A steam autoclave needs its rear closed, so that nobody reaches the mains wiring without a tool. Service staff take it off. It sees only hand loads, some warmth and a damp cloth.

Heights are from the floor, x from the machine's centre line. The cover lies on two upright strips of the cabinet, from x = ±220 to ±245, outer corners rounded to 2 mm. They hold M4 threads at x = ±231, at heights 130, 470 and 810. The cabinet's lower edge is at 60. Above, the lip of the top ends at 848; 1 mm thick, on the same face.

On the centre line at 590 a 63 mm pressure gauge stands out 22 mm past the strips and is read from behind. At 805 the safety valve's test ring, 24 mm across, sits 28 mm inside. A finger must pull it. Quantity: 1,500 a year.

The strips behind it support both long edges, so a flat sheet will do, and there is nothing to fold. I use 1 mm 304, laser cut: it stands wiping without paint, and it lies flush with the 1 mm lip above.

It is 486 mm wide. That takes each edge to x = 243, just where the corner's 2 mm rounding begins; any wider and the edge would stand off the curve. It runs from 60 to 847, which leaves 1 mm under the lip. Six 4.5 mm holes match the M4 threads.

The gauge gets a 70 mm hole, 3.5 mm clear all round, so the cover slips over it and the gauge can stay on its pipe. A 50 mm hole in front of the test ring lets a finger reach in and hook it with the cover on. Straight from the laser its edge is sharp and can cut that finger, so I have this hole and all other edges deburred and rounded by about 0.2 mm on both faces. The sheet is flat, so a brushing machine does them all, one face after the other.

The model, in FreeCAD:

```python
"""Back cover, drawn lying flat: y is the height from the floor, z = 0 the face against the strips."""

import FreeCAD as App
import Part
from FreeCAD import Vector

CAB, SKIRT_Z, TOP_Z, SHEET = 490, 60, 870, 1
WALL = CAB / 2
LIP = 22
CLEAR4 = 4.5
COVER_X = WALL - 14
COVER_ZS = (130, 470, 810)
TEE_Z = 590
RELIEF_Z = 690
ELBOW_H = 28
TEST_RING_H = 87
COVER_SCREWS = [(s * COVER_X, z) for s in (-1, 1) for z in COVER_ZS]
COVER_HOLES = [*[(at, CLEAR4) for at in COVER_SCREWS], ((0, TEE_Z), 70), ((0, RELIEF_Z + ELBOW_H + TEST_RING_H), 50)]
COVER_W, COVER_TOP = CAB - 4 * SHEET, TOP_Z - LIP - 1

sheet = Part.makeBox(COVER_W, COVER_TOP - SKIRT_Z, SHEET, Vector(-COVER_W / 2, SKIRT_Z, 0))
corners = [e for e in sheet.Edges if e.BoundBox.ZLength > SHEET / 2]
sheet = sheet.makeFillet(3, corners)

holes = [Part.makeCylinder(d / 2, SHEET + 2, Vector(x, y, -1)) for (x, y), d in COVER_HOLES]

result = sheet.cut(holes)  # deburr all edges on both faces: a finger reaches through the 50 mm hole
Part.show(result)
```
